We need the plate that closes the rear end of a mobile robot's steel frame and keeps its two side walls square. Measure y from the centre line and z from the floor.

- It stands on the base plate (top at z 104) and ends under the deck (z 311). The shell leaves y ±159.
- The side walls, 3 mm mild steel centred on y ±82.5, butt against it. Each has a tab 8 tall at z 298, standing out 1.85.
- A cover panel lies flat on its outside, held by M4 screws at y ±147, z 120, 205 and 300.
- The battery, 150 wide and with its strap reaching up to z 252, slides out through it. The panel's vents lie at z 261 to 287, within y ±74.
- A round cup, 70 across, passes through at y -124, z 256.

Expect 100 N sideways at the top edge. Indoor use, 800 a year.

This is a flat piece with large openings and no bends, so I laser-cut it from 2 mm DC01 steel, which welds to the walls and base plate.

The battery opening is 153 wide, which leaves 1.5 a side. It rises to z 288, above the battery, so that it also frees nearly all of the vents' area. Its corners have a 24 mm radius, because the plate works as an arch.

The cup reaches y -159, past my edge at -157. A round hole alone would leave two thin hooks there, so the 71 mm hole opens to the edge through a notch 58 high.

Between cup and battery only 12 mm of leg remains. Half the side load, 60 mm from mid-height, gives 50 x 60 / (2 x 12²/6) = 62 MPa, even without the wall welded behind it.

Slots of 3.3 x 8.3 take the wall tabs and set the walls' spacing. Six 5.4 mm holes take pressed M4 nuts, since 2 mm is thin for a thread.

The model, in FreeCAD:

```python
"""Rear bulkhead."""

import math

import FreeCAD as App
import Part
from FreeCAD import Vector

SIDES = (1, -1)  # left, right
CLINCH = {3: (4.2, 6.3, 1.5), 4: (5.4, 7.9, 2), 5: (6.4, 8.7, 2), 6: (8.7, 11, 4)}  # self-clinching nuts: hole, body, height
REAR = -281
DECK_Z = 315
DECK_T = 4
BASE_Z = 100
BASE_T = 4
FLOOR_Z, FRAME_TOP = BASE_Z + BASE_T, DECK_Z - DECK_T
SHEET = 2  # thickness of this plate
WALL_T, WALL_Y = 3, 81  # thickness and inner face
PANEL_T, PANEL_HALF = 1.5, 159
FRAME_REAR = REAR + PANEL_T
TAB_PLAY = 0.3
END_TAB, END_TAB_Z = 8, 298  # height and middle of the wall tabs, which set the walls' tops apart
BAY, BAY_TOP, BAY_R = 153, 288, 24  # the battery slides out through the rear bulkhead, with 1.5 a side
PANEL_SCREWS = [(s * 147, z) for s in SIDES for z in (120, 205, 300)]
STOP_AT = (-124, 256)
CUP_D = 70
CUP_BORE = 58

WALL_SLOT = WALL_T + TAB_PLAY

# cutters run past both faces of the plate
CUT_X = FRAME_REAR - 1
CUT_T = SHEET + 2

bulkhead = Part.makeBox(SHEET, 2 * (PANEL_HALF - 2), FRAME_TOP - FLOOR_Z,
                        Vector(FRAME_REAR, 2 - PANEL_HALF, FLOOR_Z))

bay = Part.makeBox(CUT_T, BAY, BAY_TOP - FLOOR_Z + 10, Vector(CUT_X, -BAY / 2, FLOOR_Z - 10))
bay_corners = [e for e in bay.Edges
               if abs(e.CenterOfMass.z - BAY_TOP) < 1e-3 and abs(abs(e.CenterOfMass.y) - BAY / 2) < 1e-3]
cutters = [bay.makeFillet(BAY_R, bay_corners)]

# the stop cup's notch is open to the edge
stop_y, stop_z = STOP_AT
cup_r = CUP_D / 2 + 0.5
mouth_y = stop_y - math.sqrt(cup_r**2 - (CUP_BORE / 2)**2)
upper = Vector(CUT_X, mouth_y, stop_z + CUP_BORE / 2)
lower = Vector(CUT_X, mouth_y, stop_z - CUP_BORE / 2)
arc = Part.Arc(upper, Vector(CUT_X, stop_y + cup_r, stop_z), lower).toShape()
mouth = Part.makePolygon([
    lower,
    Vector(CUT_X, stop_y - CUP_D, lower.z),
    Vector(CUT_X, stop_y - CUP_D, upper.z),
    upper,
])
notch = Part.Face(Part.Wire([arc] + mouth.Edges))
cutters.append(notch.extrude(Vector(CUT_T, 0, 0)))

for s in SIDES:
    cutters.append(Part.makeBox(CUT_T, WALL_SLOT, END_TAB + TAB_PLAY,
                                Vector(CUT_X,
                                       s * (WALL_Y + WALL_T / 2) - WALL_SLOT / 2,
                                       END_TAB_Z - (END_TAB + TAB_PLAY) / 2)))

for y, z in PANEL_SCREWS:
    cutters.append(Part.makeCylinder(CLINCH[4][0] / 2, CUT_T, Vector(CUT_X, y, z), Vector(1, 0, 0)))

for cutter in cutters:
    bulkhead = bulkhead.cut(cutter)

result = bulkhead.removeSplitter()
Part.show(result)
```
